Each sprung drive unit of a factory vehicle slides up and down on four of these, ±15 mm from its middle position; with two units a vehicle, 960 are needed a year. Downward from the underside of the beam that holds it, a guide bush 130 mm long starts 15 mm below in the middle position, with a 25 mm ball bushing in each end. The beam has a 25 mm pocket, 16 mm deep, with an M10 screw hole above it, and at the lower end a stop disc must catch the bush at the end of its downward travel. The tyre pulls each one sideways with up to 375 N at floor level, 373 mm below the beam, and dust is always present.

Ball bushings need a hard, round track, so I cut the post from 25 mm hardened and ground shafting instead of turning and grinding one. The running surface is left as bought, and only the ends are machined.

The length follows from the travel: 130 mm of bush and 15 mm above and below make 160 mm under the beam, plus 16 mm in the pocket, 176 mm in all.

The sideways pull bends it most at the beam: 375 N x 0.373 m = 140 N m, or 140,000 / 1,495 = 94 MPa in a 25 mm round with an M10 thread in it.

Shafting of this kind has a soft core, so each end can take an M10 thread 22 mm deep. The upper one draws the post into its pocket, and the lower one holds the stop disc. Both ends have 1 mm chamfers, so the bush goes on without hurting its seals. The surface is only oiled, since a coating would change the fit.

The model, in FreeCAD:

```python
"""Post. Hardened and ground shafting, 25 h6."""

import FreeCAD as App
import Part
from FreeCAD import Vector

POST_D = 25
SPRING_TRAVEL = 15
POST_SEAT = 16
BUSH_L = 130
POST_L = BUSH_L + 2 * SPRING_TRAVEL
TAP_DEPTH = {4: (10, 13), 5: (12, 16), 6: (14, 18), 8: (16, 21), 10: (22, 28)}  # blind holes: thread, drill
PITCH = {3: 0.5, 4: 0.7, 5: 0.8, 6: 1, 8: 1.25, 10: 1.5, 12: 1.75, 16: 2}
Z = Vector(0, 0, 1)


def tapped(shape, size, points, into, depth=None):
    """Blind tapped holes: the thread at its major diameter, then the core drill with its point."""
    thread, drill = depth or TAP_DEPTH[size]
    core = (size - PITCH[size]) / 2
    for point in points:
        shape = shape.cut(Part.makeCylinder(size / 2, thread, point, into))
        shape = shape.cut(Part.makeCylinder(core, drill, point, into))
        shape = shape.cut(Part.makeCone(core, 0, 0.6 * core, point + into * drill, into))
    return shape


post = Part.makeCylinder(POST_D / 2, POST_L + POST_SEAT, Vector(0, 0, -POST_L))
post = post.makeChamfer(1, [e for e in post.Edges if isinstance(e.Curve, Part.Circle)])
post = tapped(post, 10, [Vector(0, 0, POST_SEAT)], -Z)
post = tapped(post, 10, [Vector(0, 0, -POST_L)], Z)

result = post.removeSplitter()
Part.show(result)
```
